An 8 W processor hangs face down under a computer board inside a quadcopter's housing. This part cools it in air of up to 35 °C.

The datum is the processor's centre, on the plane where the part touches a 17 x 17 mm thermal pad. All sizes are in mm.
- Two M2 screws come down from the board at (-12, -12.6) and (12, 12.6) and reach 2.4 below the datum plane.
- The free room is 36 in x, 48 in y and 9.8 downward, to the housing's floor.
- A fan blows up through a 28 opening in the floor, centred under the processor. The air leaves through vents in the wall on the +x side.
- The fan's lead, two cores side by side and 1.8 wide, comes up through the floor at (8.4, -12.6) and runs through the free room toward +x.

Yearly need: 500, one per aircraft.

The vents are on the +x side, so the fins run along x. A constant section suits that: aluminium 6063-T6 profile, sawn to 34 mm, drilled and tapped, then anodised.

The section is 47.7 mm wide and 9 mm high, which leaves 0.8 mm above the floor. Half the height is a 4.5 mm base, which spreads the heat from a 17 mm chip and gives the screws more thread than their 2.4 mm reach. The other half is twelve fins, 1.5 mm thick, with 2.7 mm between them.

Fins and base offer about 5,300 mm² to the air. At an assumed 40 W/m²K, 8 W raise the sink by 8 / (40 x 0.0053) = 38 K, to about 73 °C on the hottest day. That is to be tested.

The pitch of 4.2 mm puts both screw holes midway between two fins, so the drill never cuts one. The gap at y = -12.6 also takes the fan's lead, with 0.45 mm to spare on each side.

CAD program (build123d, mm):

```python
"""Heat sink."""

from build123d import *

SINK_L, SINK_BASE, SINK_H, FINS, FIN_T, FIN_PITCH, SINK_HOLES = 34, 4.5, 9, 12, 1.5, 4.2, [(-12, -12.6), (12, 12.6)]


def sink_profile():
    with BuildSketch(Plane.YZ) as profile:
        Rectangle((FINS - 1) * FIN_PITCH + FIN_T, SINK_BASE, align=(Align.CENTER, Align.MAX))
        with GridLocations(FIN_PITCH, 0, FINS, 1):
            Rectangle(FIN_T, SINK_H, align=(Align.CENTER, Align.MAX))
        fillet([v for v in profile.vertices() if v.Y < -1 and (v.Y < -SINK_BASE - 1 or abs(v.X) < (FINS - 1) * FIN_PITCH / 2)], 0.4)
    return profile.sketch


with BuildPart() as sink:
    extrude(sink_profile(), SINK_L / 2, both=True)
    with Locations(*SINK_HOLES):
        Hole(1)

result = sink.part
```
